Behind each drive wheel of a delivery robot, a rocking carrier needs an extension that holds a swivel caster. Datum: the floor under the middle of the drive axle; x to the side, y to the rear.
- The carrier's flat top, 128 mm up, spans x = 132 to 171 and y = 104 to 175. It has M8 threads at x = 141.5 and 161.5, y = 113.5 and 165.5.
- The caster's top plate, 85 × 100 mm, lies level with it, centred at x = 125, y = 278. Its holes are 60 × 80 mm apart, for M8.
- The caster trails by 30 mm. At a sill its wheel is struck upward with about 2 kN.
- Room: x from 131 to 205 as far as y = 218, and from 78 behind that; y up to 335.
- The robot's other side needs the mirror image. 240 a year in all.

Both seats lie at one height, so a flat plate can join them. Made flat, with plain holes, it serves the other side when turned over.

The load decides the thickness. A blow of 2 kN acts 142.5 mm behind the rear pair of carrier screws. There the plate is 60 mm wide, less two 9 mm holes. At 12.7 mm thick it sees 285 N m over 1,129 mm³, or 252 MPa. S355 bears that; 9.53 mm plate would reach 448 MPa and yield.

The outline is 60 mm wide over the carrier, then steps inward to cover the caster's plate. The inside corner of that step has a 10 mm radius, because the bending passes close by; the other corners have 5. The profile is laser-cut, the holes are drilled in a jig, and the plate is tumbled and zinc-plated.

The part in CadQuery (millimetres):

```python
"""Caster arm. The rocker's rear half, as on the left; turned over, it serves the right.
x and y are the brief's; z = 0 is the middle of the plate's thickness, 134.35 above the floor."""

import cadquery as cq

CASTER_X = 125
CASTER_Y = 278
CASTER_PLATE = (85, 100)
CASTER_HOLES = (60, 80)
CARRIER_X0 = 132
CARRIER_X1 = 171
ROCKER_END = 175
ROCKER_SEAT_Y = 104
CASTER_ARM_W = 60
CASTER_ARM_SCREWS = (20, 52)
CASTER_ARM_T, CASTER_ARM_R, CASTER_ARM_NECK_R = 12.7, 5, 10  # stock plate; its neck takes the caster's blows at thresholds
CLEAR = {3: 3.4, 4: 4.5, 5: 5.5, 6: 6.6, 8: 9}

(x0, x1), (y0, y1) = ((c - size / 2, c + size / 2) for c, size in zip((CASTER_X, CASTER_Y), CASTER_PLATE))
root, outer = ROCKER_SEAT_Y + 2, CARRIER_X0 + CASTER_ARM_W
neck = cq.selectors.NearestToPointSelector((CARRIER_X0, y0, 0))
corners = cq.selectors.StringSyntaxSelector("|Z") - neck

arm = (
    cq.Workplane("XY")
    .polyline([(CARRIER_X0, root), (outer, root), (outer, ROCKER_END + 15), (x1, y0 + 12), (x1, y1), (x0, y1), (x0, y0), (CARRIER_X0, y0)])
    .close()
    .extrude(CASTER_ARM_T / 2, both=True)
    .edges(corners)
    .fillet(CASTER_ARM_R)
    .edges(neck)
    .fillet(CASTER_ARM_NECK_R)
)
arm = (
    arm.faces(">Z")
    .workplane(origin=(CASTER_X, CASTER_Y, 0))
    .rarray(*CASTER_HOLES, 2, 2)
    .hole(CLEAR[8])
    .faces(">Z")
    .workplane(origin=((CARRIER_X0 + CARRIER_X1) / 2, (ROCKER_SEAT_Y + ROCKER_END) / 2, 0))
    .rarray(*CASTER_ARM_SCREWS, 2, 2)
    .hole(CLEAR[8])
)

result = arm
```
